We need the plate on which a six-axis welding robot stands on a concrete floor. Take the middle of the plate as datum. A mild-steel column stands on it, 340 mm wide in x and 356 deep in y over its outsides. Its inner faces are at x ±162 and y ±170. An 8 mm web runs out from the middle of each wall, as far as x ±292 and y ±300. The floor anchors are four M20 on a 172 mm square inside the column, drilled by hand and tightened from above. The whole robot weighs 335 kg and can tip its stand with 3 kN m in any direction. The stand may cover 900 x 900 mm of floor. The shop is dry but dusty. Quantity: 300 a year.

The plate passes the column's tipping moment to four anchors that sit well inside it, so bending between anchor and wall sets the thickness. Tipping about the front wall, the rear pair pulls with 3,000 / 0.256 = 11.7 kN, 84 mm from the rear wall. Across 340 mm of 20 mm plate that gives 11,700 × 84 / (340 × 20² / 6) = 43 MPa. At 10 mm it would be 174, too near the yield of 235.

I choose S235 because the column and its webs are welded to it. The outline is 680 x 720 mm with R25 corners, which leaves 48 and 60 mm beyond the ends of the webs for the welds.

Plasma cuts 20 mm plate cheaply and the outline needs no accuracy. The four holes are drilled, so they are straight. They are 24 mm for M20, which leaves 2 mm all round for anchors set by hand.

The model, in CadQuery:

```python
"""Foot plate."""

import cadquery as cq

PLATE_T = 20

result = (
    cq.Workplane("XY")
    .rect(680, 720)
    .extrude(PLATE_T)
    .edges("|Z")
    .fillet(25)
    # four M20 floor anchors inside the column
    .faces(">Z")
    .workplane(origin=(0, 0, PLATE_T))
    .rarray(172, 172, 2, 2)
    .hole(24)
)
```
